Two inductive sensors tell the AGV's safety monitor whether the lift is fully up or fully down. We need the bracket that holds them, 300 a year.

Measure down from the underside of the lift base and inward from one guide shaft's axis, toward the vehicle's centre. A steel disc, 36 mm across and 6 thick, is fixed to the foot of that shaft. Its mid-plane is 64 down with the lift raised and 124 down with it lowered. Each sensor is M12 × 1, 50 long, and points outward at the disc's rim with a 1.5 mm gap. It has one 4 mm lock nut.

The base has two M5 threads, 55 inward from the shaft's axis and 13 to each side. The shaft's bushing is 32 mm across and hangs 57 below the base. The bracket must hold the gap through floor shocks. Dry, indoors.

Both sensors watch the same disc, so they sit one above the other on a single upright, 64 and 124 mm below the base. Their 60 mm spacing is cut into one piece and can't drift with adjustment.

The bracket is 4 mm S235, laser-cut and folded once. The upright's outer face is 35 mm from the shaft's axis, well clear of the bushing. The 30 mm foot turns inward to the two M5 threads. The width of 42 mm leaves about 5 mm of metal outside the screw holes.

I tap the sensor holes M12 × 1 in the plate. Four turns of thread let each sensor be screwed in until the gap is 1.5 mm, and its one nut then locks it from behind. The upright ends 12 mm past the lower sensor's centre, leaving 6 mm of metal. Zinc plating is enough indoors.

CAD program (FreeCAD, mm):

```python
"""Limit bracket.

x runs inward from the upright's outer face, 35 from the guide shaft's axis; y runs down from the underside of the lift base; z runs across, from the bracket's middle.
"""

from math import cos, pi
import FreeCAD as App
import Part
from FreeCAD import Vector

BRACKET_T = 4
PLATE_T = 6
STROKE = 60
LIFT_Z = 213
LIFT_T = 15
LIFT_TOP = LIFT_Z + LIFT_T
BUSHING_L = 80
BUSHING_FLANGE_T = 8
STOP_RING_T = 4
GUIDE_FOOT_Z = LIFT_TOP + BUSHING_FLANGE_T - BUSHING_L - STROKE - STOP_RING_T
SENSOR_D = 12
LIMIT_W = 42
LIMIT_FOOT = 30
LIMIT_SCREW = 20
LIMIT_SCREW_Y = 13
LIMIT_Z = (GUIDE_FOOT_Z - PLATE_T / 2, GUIDE_FOOT_Z - PLATE_T / 2 + STROKE)
CLEAR = {3: 3.4, 4: 4.5, 5: 5.5, 6: 6.6, 8: 9, 10: 11}
LIMIT_H = LIFT_Z - LIMIT_Z[0] + SENSOR_D


def angle_section(height, foot, t, z):
    """The section of a folded angle, with an inside radius of one thickness."""
    c = 2 * t  # the bend's centre, in x and y
    outer = c - 2 * t * cos(pi / 4)
    inner = c - t * cos(pi / 4)
    edges = [
        Part.LineSegment(Vector(0, height, z), Vector(0, c, z)),
        Part.Arc(Vector(0, c, z), Vector(outer, outer, z), Vector(c, 0, z)),
        Part.LineSegment(Vector(c, 0, z), Vector(foot, 0, z)),
        Part.LineSegment(Vector(foot, 0, z), Vector(foot, t, z)),
        Part.LineSegment(Vector(foot, t, z), Vector(c, t, z)),
        Part.Arc(Vector(c, t, z), Vector(inner, inner, z), Vector(t, c, z)),
        Part.LineSegment(Vector(t, c, z), Vector(t, height, z)),
        Part.LineSegment(Vector(t, height, z), Vector(0, height, z)),
    ]
    return Part.Face(Part.Wire([e.toShape() for e in edges]))


def pierce(shape, d, places, reach=5):
    """Holes square to a wall."""
    for point, normal in places:
        shape = shape.cut(Part.makeCylinder(d / 2, 2 * reach, point - normal * reach, normal))
    return shape


def upright(along, across):
    """On a folded piece's first face, the one at x = 0."""
    return Vector(0, along, across), Vector(-1, 0, 0)


def flange(along, across):
    """On a folded piece's flange."""
    return Vector(along, 0, across), Vector(0, -1, 0)


LIMIT_SENSORS = [upright(LIFT_Z - z, 0) for z in LIMIT_Z]

bracket = angle_section(LIMIT_H, LIMIT_FOOT, BRACKET_T, -LIMIT_W / 2).extrude(Vector(0, 0, LIMIT_W))
bracket = pierce(bracket, SENSOR_D, LIMIT_SENSORS)
bracket = pierce(bracket, CLEAR[5], [flange(LIMIT_SCREW, side * LIMIT_SCREW_Y) for side in (-1, 1)])

result = bracket
Part.show(result)
```
